- Front cover of a bench machine's base; carries no machine load.
- Datum: floor plate's top, centre line, and the seam plane to the side covers; f = forward of the seam, mm.
- Floor plate: half width 254 at the seam, bowed to f 123; M4 threads at x ±236, f 17; 6.5 hole at x 0, f 110.
- Bed underside at height 152.5: 6 mm spacers, 7 long, on M4 screws at x ±219, f 8.
- Deck sheet's underside at height 172, bowed to f 155; it may spring down under a hand.
- Side covers' half width at the seam: 255.5 at height 0, 268 from 24 to 139, 276 from 158 to 167.
- Side covers' ribs, which run on over this cover: seven a side, of radius 4 and 2 proud, 16 apart from height 132 down.
- Two tinted windows, 128 × 36 × 2, centred at x ±171, f 104.5, height 77; behind each, a light board 134 × 18 with screws 124 apart.
- Indoors, wiped clean. 300 a year.

A deep, bowed cover with recesses at 300 a year suits vacuum-cast polyurethane. The silicone mould's core leaves through the open back, and loose pieces free the two ears. The general wall is 4 mm, and the outside is painted.

Such castings scatter by about 0.3%, or 1.7 mm over the 552 mm width. I therefore let the cover float. It stands on a bottom flange whose 6.5 mm holes give an M4 screw 1.25 mm each way. Two ears end in open forks round the spacers, which hold it fore and aft but leave it free sideways. Its top stops 1 mm below the deck, which can spring onto it.

The windows sit in recessed seats with a 3 mm land for glue. Bosses behind them take the light boards' tapping screws, and another boss takes the nose screw.

The part in build123d (millimetres):

```python
"""Fascia. z = 0 lies 28 below the floor plate's top and y = 0 lies 108 behind the seam; the front looks to -y."""

import math
from build123d import *

DECK_Z = 202
FLOOR_Z = 22
FLOOR_T = 6
FLOOR_TOP = FLOOR_Z + FLOOR_T
DECK_T = 2
BED_T = 19.5
BED_TOP = DECK_Z - DECK_T
BED_Z = BED_TOP - BED_T
SEAM_Y = -108
FLANK_TAPER = 10
DECK_NOSE = (261, -263, 600, 28)
FLANK_X, LEDGE_X = 268, 276
SKIRT_X, SKIRT_Z, NECK_Z, BROW_Z, LEDGE_TOP = 255.5, 52, 167, 186, 195
FASCIA_ROWS = [(FLOOR_TOP, SKIRT_X, -228, 520, 42), (SKIRT_Z, FLANK_X, -240, 530, 38), (NECK_Z, FLANK_X, -264, 600, 28), (BROW_Z, LEDGE_X, -276, 600, 28)]
LEDGE_ROUND = 4
CAST_WALL, FASCIA_SILL = 4, (230, -208, 500, 30)  # the sill is the inner edge of the bottom flange
SILL_TOP = FLOOR_TOP + CAST_WALL
CAST_PLAY = 1
FIELD_LOW, FIELD_BOW, FIELD_HIGH = [(0, 106), (100, 106), (116, 74), (246, 94), (226, 141)], (175, 128), [(121, 127), (143, DECK_Z), (0, DECK_Z)]
FIELD_SUNK, FIELD_CORNER, FIELD_ROUND, FIELD_BACK = 9, 3, 2, -178
BADGE_W, BADGE_TOP, BADGE_CORNER, BADGE_HIGH = 98, 186, 3, 0.8
RIBS, RIB_TOP, RIB_PITCH, RIB_R, RIB_HIGH = 7, 160, 16, 4, 2
RIB_LONG, RIB_STEP = 70, 3.5  # the top rib, and by how much each lower one is shorter
LENS_AT, LENS_TURN, LENS_LEAN, LENS_T = (171, -212.5, 105), 18.5, 12, 2
LENS, LENS_CORNER = [(-64, 12), (-48, -21), (64, -4), (46, 15)], 2
LENS_GAP, LENS_LAND = 0.5, 3  # round a lens, and the rim that its window leaves for the glue
LIGHT_BEHIND = 18
LIGHT_SLANT = 5
LIGHT_SCREWS = [(-62, 0), (62, 0)]
LIGHT_BOSS = 7
NOSE_SCREW, NOSE_BOSS = (0, -218), 10  # from under the floor plate into the sill
SILL_SCREWS = [(-236, -125), (236, -125)]
EAR_SCREWS, EAR_X, EAR_W, EAR_T = [(-219, -116), (219, -116)], 214, 16, 5
EAR_TOP = BED_Z - CAST_PLAY
EAR_FORK = (20, 6.5)
BOARD_T = 1.6
HIGH = (Align.CENTER, Align.CENTER, Align.MAX)
UP = (0, 0, 1)
DOWN = (0, 0, -1)
RIGHT = (1, 0, 0)
FRONT = (0, -1, 0)
BACK = (0, 1, 0)
PILOT, PILOT_DEEP = {2.9: 2.3, 3.5: 2.8}, 9.5  # holes for tapping screws in resin
WIDE_HOLE = 6.5  # under large washers, 12 wide for M4; it gives a casting 1.2 or more each way


def facing(way, points, across=None):
    """Places at the points whose z looks the given way, out of the face that is drilled or screwed."""
    return [Plane(origin=p, x_dir=across, z_dir=way).location for p in points]


def level(points, z, way=UP):
    return facing(way, [(x, y, z) for x, y in points], RIGHT)


def block(x0, x1, y0, y1, z0, z1, mode=Mode.ADD):
    with Locations(((x0 + x1) / 2, (y0 + y1) / 2, (z0 + z1) / 2)):
        Box(abs(x1 - x0), abs(y1 - y0), abs(z1 - z0), mode=mode)


def drill(places, diameter, depth):
    with Locations(*places):
        Cylinder(diameter / 2, depth, align=HIGH, mode=Mode.SUBTRACT)


def nose(z, half, apex, bow, corner, inset=0):
    """The plan of the base in front of the seam: tapered flanks, round corners and a bowed front. When it is set in, it runs on past the seam."""
    half, apex, bow, corner = half - inset, apex + inset, bow - inset, corner - inset
    taper = math.radians(FLANK_TAPER)
    along, out, hub = Vector(-math.sin(taper), -math.cos(taper)), Vector(math.cos(taper), -math.sin(taper)), Vector(0, apex + bow)
    start = Vector(half, SEAM_Y) - out * corner - hub
    radial = start + along * (math.sqrt(start.dot(along) ** 2 - start.length**2 + (bow - corner) ** 2) - start.dot(along))
    centre, radial = hub + radial, radial.normalized()
    right = [Vector(half, SEAM_Y) - along * inset, centre + out * corner, centre + (out + radial).normalized() * corner, centre + radial * corner]
    left = [Vector(-p.X, p.Y) for p in right]
    with BuildSketch(Plane.XY.offset(z)) as plan:
        with BuildLine():
            Polyline(left[1], left[0], right[0], right[1])
            ThreePointArc(*right[1:])
            ThreePointArc(right[3], (0, apex), left[3])
            ThreePointArc(*left[:0:-1])
        make_face()
    return plan.sketch.face()


LENS_PLANE = Plane(Pos(*LENS_AT) * Rot(0, 0, LENS_TURN) * Rot(90 + LENS_LEAN, 0, 0))
LIGHTS = [Pos(side * LENS_AT[0], *LENS_AT[1:]) * Rot(0, 0, side * LENS_TURN) * Rot(90 + LENS_LEAN, 0, 0) * Location((0, 0, -LIGHT_BEHIND), (0, 0, turn))
          for side, turn in ((-1, 180 - LIGHT_SLANT), (1, LIGHT_SLANT))]


def fascia_slope(inset):
    """The leaning face of the fascia, carried on up to the deck and set in by so much."""
    low, high = FASCIA_ROWS[1:3]
    top = [a + (b - a) * (DECK_Z - SKIRT_Z) / (NECK_Z - SKIRT_Z) for a, b in zip(low, high)]
    with BuildPart() as slope:
        loft([nose(*low, inset), nose(*top, inset)], ruled=True)
    return slope.part


def sunken_field(wall=0):
    """The recess between bumper and brows, with a wing for each lens; or that and the wall behind it."""
    with BuildPart() as field:
        with BuildSketch(Plane.XZ.offset(-FIELD_BACK - wall)) as front:
            with BuildLine():
                Polyline(*FIELD_LOW)
                ThreePointArc(FIELD_LOW[-1], FIELD_BOW, FIELD_HIGH[0])
                Polyline(*FIELD_HIGH, FIELD_LOW[0])
            make_face()
            mirror(about=Plane.YZ)
            fillet(front.vertices().filter_by(lambda v: v.Y < BED_TOP), FIELD_CORNER)
            if wall:
                offset(amount=wall)
        extrude(amount=-DECK_NOSE[1], dir=FRONT)
        add(fascia_slope(FIELD_SUNK + wall), mode=Mode.SUBTRACT)
    return field.part


def lens_outline(grown=0):
    with BuildSketch() as sketch:
        Polygon(*LENS, align=None)
        offset(amount=grown, kind=Kind.INTERSECTION)
        fillet(sketch.vertices(), LENS_CORNER)
    return sketch.sketch


def lens_seats():
    seat = LENS_PLANE.offset(-LENS_T)
    with BuildPart() as seats:
        extrude(seat * lens_outline(LENS_GAP), FIELD_SUNK, FRONT)
        extrude(seat * lens_outline(-LENS_LAND), 2 * CAST_WALL, BACK)
        mirror(about=Plane.YZ)
    return seats.part


def light_bosses():
    with BuildPart() as bosses:
        with BuildSketch(Plane(LIGHTS[1]).offset(BOARD_T)):
            with Locations(*LIGHT_SCREWS):
                Circle(LIGHT_BOSS / 2)
        extrude(amount=LIGHT_BEHIND - BOARD_T - LENS_T - 1)
        drill([LIGHTS[1] * p for p in level(LIGHT_SCREWS, BOARD_T, DOWN)], PILOT[2.9], PILOT_DEEP)
        mirror(about=Plane.YZ)
    return bosses.part


def fascia_room():
    """Leaves an even wall, a pad behind each lens, and a rib that runs from each ear round the inside of its brow."""
    ceiling = LEDGE_TOP - CAST_WALL
    with BuildPart() as pads:
        extrude(LENS_PLANE.offset(-LENS_T - LENS_LAND) * lens_outline(CAST_WALL), FIELD_SUNK, FRONT)
        mirror(about=Plane.YZ)
    with BuildPart() as room:
        loft([nose(*row, CAST_WALL) for row in FASCIA_ROWS], ruled=True)
        extrude(nose(*FASCIA_ROWS[-1], CAST_WALL), ceiling - BROW_Z, UP)
        split(bisect_by=Plane.XY.offset(SILL_TOP))
        block(-LEDGE_X, LEDGE_X, -LEDGE_X, 0, EAR_TOP - EAR_T, EAR_TOP, Mode.SUBTRACT)
        extrude(nose(NECK_Z, *DECK_NOSE, CAST_WALL), DECK_Z - NECK_Z, UP)
        extrude(nose(FLOOR_Z, *FASCIA_SILL), SILL_TOP - FLOOR_Z, UP)
        add([sunken_field(CAST_WALL), pads.part], mode=Mode.SUBTRACT)
        block(-NOSE_BOSS / 2, NOSE_BOSS / 2, DECK_NOSE[1], NOSE_SCREW[1] + NOSE_BOSS / 2, FLOOR_TOP, SILL_TOP + NOSE_BOSS, Mode.SUBTRACT)
        for side in (-1, 1):
            block(side * EAR_X, side * LEDGE_X, SEAM_Y - EAR_W, 0, EAR_TOP - EAR_T, EAR_TOP, Mode.SUBTRACT)
    return room.part


def flank_ribs():
    with BuildPart() as ribs:
        for k in range(RIBS):
            long = RIB_LONG - k * RIB_STEP
            plane = Plane(Pos(FLANK_X + RIB_HIGH - RIB_R, SEAM_Y, RIB_TOP - k * RIB_PITCH) * Rot(0, 0, 180 - FLANK_TAPER))
            with BuildSketch(plane):
                with BuildLine():
                    Polyline((0, long + RIB_R), (0, -RIB_R), (RIB_R, -RIB_R), (RIB_R, long))
                    RadiusArc((RIB_R, long), (0, long + RIB_R), -RIB_R)
                make_face()
            revolve(axis=Axis(plane.origin, plane.y_dir))
        split(bisect_by=Plane.XZ.offset(-SEAM_Y))
        mirror(about=Plane.YZ)
    return ribs.part


with BuildPart() as badge:
    with BuildSketch(Plane.XZ.offset(-SEAM_Y)):
        with Locations((0, BADGE_TOP)):
            RectangleRounded(BADGE_W, BADGE_TOP - FIELD_LOW[0][1] + CAST_WALL, BADGE_CORNER, align=(Align.CENTER, Align.MAX))
    extrude(amount=-DECK_NOSE[1], dir=FRONT)
    add(fascia_slope(FIELD_SUNK - BADGE_HIGH), mode=Mode.INTERSECT)
with BuildPart() as fascia:
    loft([nose(*row) for row in FASCIA_ROWS], ruled=True)
    extrude(nose(*FASCIA_ROWS[-1]), LEDGE_TOP - BROW_Z, UP)
    fillet(fascia.edges().group_by(Axis.Z)[-1].sort_by(Axis.Y)[:-1], LEDGE_ROUND)
    extrude(nose(LEDGE_TOP, *DECK_NOSE), BED_TOP - CAST_PLAY - LEDGE_TOP, UP)  # the step, onto which the deck's nose springs under a hand
    add(sunken_field(), mode=Mode.SUBTRACT)
    fillet(fascia.edges(Select.NEW).filter_by(lambda edge: edge.center().Z < LEDGE_TOP - 0.5), FIELD_ROUND)
    add([badge.part, flank_ribs()])
    add(fascia_room(), mode=Mode.SUBTRACT)
    add(lens_seats(), mode=Mode.SUBTRACT)
    add(light_bosses())
    drill(level([NOSE_SCREW], FLOOR_TOP, DOWN), PILOT[3.5], NOSE_BOSS + 1)
    drill(level(SILL_SCREWS, SILL_TOP), WIDE_HOLE, CAST_WALL)
    with BuildSketch(Plane.XY.offset(EAR_TOP)):
        with Locations(*[(math.copysign(EAR_X, x), y) for x, y in EAR_SCREWS]):
            SlotOverall(*EAR_FORK)
    extrude(amount=-EAR_T, mode=Mode.SUBTRACT)

result = fascia.part
```
